The neck of a robot head is turned by an 18-tooth pinion of module 1 and 20° pressure angle, 12 mm wide, whose axis stands 45 mm from the neck spindle and whose teeth start 1 mm below the spindle's end. We need the wheel that it drives.

The spindle's lower end is Ø17 mm and 18 mm long below a Ø20 shoulder, with a 5 × 5 × 14 mm key sunk 3 mm deep, which starts 2.5 mm above the spindle's end. A Ø32 mm locknut sits 1.4 mm above that shoulder. The wheel also carries a Ø2 mm pin, 26 mm from the axis on the side away from the key, that hangs down into a home sensor. Peak torque at the spindle is 6 N·m, and play from the teeth should stay under 0.08°. It runs dry or lightly greased indoors; one a year.

A 45 mm centre distance with an 18-tooth pinion of module 1 leaves 2 × 45 − 18 = 72 teeth, a 4:1 stage. At 36 mm pitch radius the peak torque is 6/0.036 = 167 N on a tooth. Over a 10 mm face, with a form factor of 0.43, that is about 39 MPa in bending, which is low for C45 steel. The face is 2 mm narrower than the pinion, so small height errors do not shorten the contact.

The teeth are thinned by 0.02 mm. With the same on the pinion, play is 0.04 mm at the pitch circle, or 0.06°.

A Ø32 hub rises 8 mm above the teeth and fills the 18 mm seat up to the shoulder. It gives room for an M5 set screw above the tooth face, where a key can reach it. The screw presses on the back of the key and holds the wheel on the spindle. The blank is turned, hobbed and broached for the key, and then blackened.

CAD program (CadQuery, mm):

```python
"""Pan gear. z points up along the spindle's axis; the spindle's lower end is at z = 112, and the key is on +x."""

from math import acos, cos, degrees, radians, sin, tan
import cadquery as cq


def polar(r, angle):
    return r * cos(radians(angle)), r * sin(radians(angle))


LEAD = 0.4  # lead-in of bores, spigots and shaft ends
BOND = 0.02  # play of a seat that takes retaining compound
FLAG_D = 2
GEAR_MODULE, GEAR_TEETH, BACKLASH = 1, 72, 0.02  # taken off each wheel: 0.06 degrees of play at the head, where 0.08 is allowed
GEAR_Z, GEAR_FACE, GEAR_TOP, GEAR_HUB_D, GEAR_BORE = 112, 10, 130, 32, 17
GEAR_SCREW_Z = (GEAR_Z + GEAR_FACE + GEAR_TOP) / 2
GEAR_KEY_W = 5
GEAR_KEYWAY = 2.3
HOME_R = 26


def involute_teeth(count, z):
    """A 20 degree spur gear with a tooth on +x."""
    pitch_r = GEAR_MODULE * count / 2
    base_r, root_r, tip_r = pitch_r * cos(radians(20)), pitch_r - 1.25 * GEAR_MODULE, pitch_r + GEAR_MODULE
    roll = lambda r: degrees(tan(acos(base_r / r)) - acos(base_r / r))
    half = lambda r: 90 / count - degrees(BACKLASH / 2 / pitch_r) + roll(pitch_r) - roll(r)
    pitch = 360 / count
    wheel = cq.Workplane("XY", origin=(0, 0, z)).moveTo(*polar(root_r, -half(root_r)))
    for i in range(count):
        a = i * pitch
        wheel = (
            wheel
            .threePointArc(polar(pitch_r, a - half(pitch_r)), polar(tip_r, a - half(tip_r)))
            .threePointArc(polar(tip_r, a), polar(tip_r, a + half(tip_r)))
            .threePointArc(polar(pitch_r, a + half(pitch_r)), polar(root_r, a + half(root_r)))
            .threePointArc(polar(root_r, a + pitch / 2), polar(root_r, a + pitch - half(root_r)))
        )
    return wheel.close()


# Toothed wheel with its hub, bore and flag hole
gear = (
    involute_teeth(GEAR_TEETH, GEAR_Z)
    .extrude(GEAR_FACE)
    .faces(">Z").workplane(origin=(0, 0, 0))
    .circle(GEAR_HUB_D / 2)
    .extrude(GEAR_TOP - GEAR_Z - GEAR_FACE)
    .faces(">Z").workplane(origin=(0, 0, 0))
    .hole(GEAR_BORE)
    .pushPoints([(-HOME_R, 0)])
    .hole(FLAG_D + BOND)
)

# Lead-ins: both edges of the hub's top, and the two holes in the lower face
gear = gear.faces(">Z").edges().chamfer(LEAD)
gear = gear.edges(
    cq.selectors.BoxSelector((-HOME_R - 1, -1, GEAR_Z - 0.1), (1, 1, GEAR_Z + 0.1))
).chamfer(LEAD)

# Set screw and keyway
screw = cq.Workplane("YZ", origin=(0, 0, GEAR_SCREW_Z)).circle(5 / 2).extrude(GEAR_HUB_D / 2)
keyway = cq.Workplane("XY", origin=(0, 0, GEAR_Z)).box(
    GEAR_BORE / 2 + GEAR_KEYWAY, GEAR_KEY_W, GEAR_TOP - GEAR_Z, centered=(False, True, False)
)

result = gear.cut(screw).cut(keyway)
```
